This is a double gear near the slow end of a toy's gear train: a wheel driven at 4:1 and a pinion that drives the output gear at 4:1. It turns at 125 rpm.

Sizes in mm, z along its axis, all gears 20°:
- It runs free on a Ø2.0 steel pin, between a Ø4.4 post ending at z 8.35 and a seat at z 17.65.
- Driving pinion: acetal, module 0.5, 10 teeth, shift +0.5, 12.5 away, face z 8 to 12.
- Output gear: acetal, module 0.6, 40 teeth, shift −0.5, 15.0 away, face z 12 to 17.
- The output shaft's neck, also 15.0 away, leaves a radius of 10.48 below z 12.

A clutch limits the output gear to 0.3 N m. Greased. 100,000 a year.

Both ratios are 4:1, so the teeth follow from the mates: a wheel of 40 teeth in module 0.5 and a pinion of 10 teeth in module 0.6. Their shifts are −0.5 and +0.5, opposite to the mates', which keeps the given centre distances and strengthens the small pinion.

The heaviest tooth load is on the pinion: 0.3 N m at the output gear's 12 mm pitch radius is 25 N over 5 mm of face. The pinion is 6 mm long and keeps 1.5 mm between its tooth root and the bore.

The wheel is 3 mm wide with a tip radius of 10.25 mm, which passes the output shaft's neck by 0.2 mm. Its underside is hollowed to leave a 1.5 mm web, so thick plastic doesn't sink and pull the teeth out of round.

The bore is 2.08 mm, and 0.3 mm of end play is left between post and seat.

Both mates are acetal, so this gear is injection moulded in PA6.

The model, in CadQuery:

```python
"""Third idler."""

import math
import cadquery as cq

WALL = 1.5
STAGES = [(0.5, 8, 32), (0.5, 9, 36), (0.5, 10, 40), (0.6, 10, 40)]  # module, pinion, wheel; from the motor out
SHIFT, BACKLASH, PINION_ADDENDUM, WHEEL_ADDENDA = 0.5, 0.08, 0.9, (1.0, 1.0, 1.0, 1.1)  # contact ratios of 1.3 to 1.4, and 1.05 with all play taken up
WHEEL_Z = [(2.5, 5.0), (5.5, 8.0), (8.5, 11.5), (12.0, 17.0)]
PINION_Z = [(2.0, 6.0), (5.0, 8.5), (8.0, 12.0), (11.5, 17.5)]
PIN_D = 2.0
PIN_PLAY = 0.08


def level(z):
    return cq.Workplane("XY", origin=(0, 0, z))


def turned(profile):
    """A solid about Z from its (radius, z) corners."""
    return cq.Workplane("XZ").polyline(profile).close().revolve(360, (0, 0, 0), (0, 1, 0))


def teeth(plane, module, count, shift, addendum, thinned=0.0):
    """The outline of an involute gear of 20 degrees, with its first tooth on the X axis."""
    pressure = math.radians(20)
    pitch = module * count / 2
    base, root, tip = pitch * math.cos(pressure), pitch + module * (shift - 1.25), pitch + module * (shift + addendum)
    thickness = module * (math.pi / 2 + 2 * shift * math.tan(pressure)) - thinned

    def flank(radius, tooth, way):
        roll = math.acos(min(base / radius, 1))
        angle = thickness / 2 / pitch + math.tan(pressure) - pressure - math.tan(roll) + roll
        turn = tooth * 2 * math.pi / count + way * angle
        return radius * math.cos(turn), radius * math.sin(turn)

    foot = max(base, root)
    middle = 0.55 * foot + 0.45 * tip
    outline = plane.moveTo(*flank(root, 0, -1))
    for tooth in range(count):
        if tooth > 0:
            outline = outline.lineTo(*flank(root, tooth, -1))
        if root < foot:
            outline = outline.lineTo(*flank(foot, tooth, -1))
        outline = (
            outline.threePointArc(flank(middle, tooth, -1), flank(tip, tooth, -1))
            .lineTo(*flank(tip, tooth, 1))
            .threePointArc(flank(middle, tooth, 1), flank(foot, tooth, 1))
        )
        if root < foot:
            outline = outline.lineTo(*flank(root, tooth, 1))
    return outline.close()


def pinion(stage):
    (module, count, _), (low, high) = STAGES[stage], PINION_Z[stage]
    return teeth(level(low), module, count, SHIFT, PINION_ADDENDUM).extrude(high - low)


def wheel(stage):
    (module, _, count), (low, high) = STAGES[stage], WHEEL_Z[stage]
    return teeth(level(low), module, count, -SHIFT, WHEEL_ADDENDA[stage], BACKLASH).extrude(high - low)


def wheel_radius(stage):
    module, _, count = STAGES[stage]
    return module * (count / 2 + WHEEL_ADDENDA[stage] - SHIFT)


stage = 2

low, high = WHEEL_Z[stage]
result = (
    wheel(stage)
    .union(pinion(stage + 1))
    .cut(turned([(2.6, low), (wheel_radius(stage) - 2.5, low), (wheel_radius(stage) - 2.7, high - WALL), (2.8, high - WALL)]))
    .faces("<Z")
    .workplane(origin=(0, 0, low))
    .cskHole(PIN_D + PIN_PLAY, PIN_D + 0.7, 90)
)
```
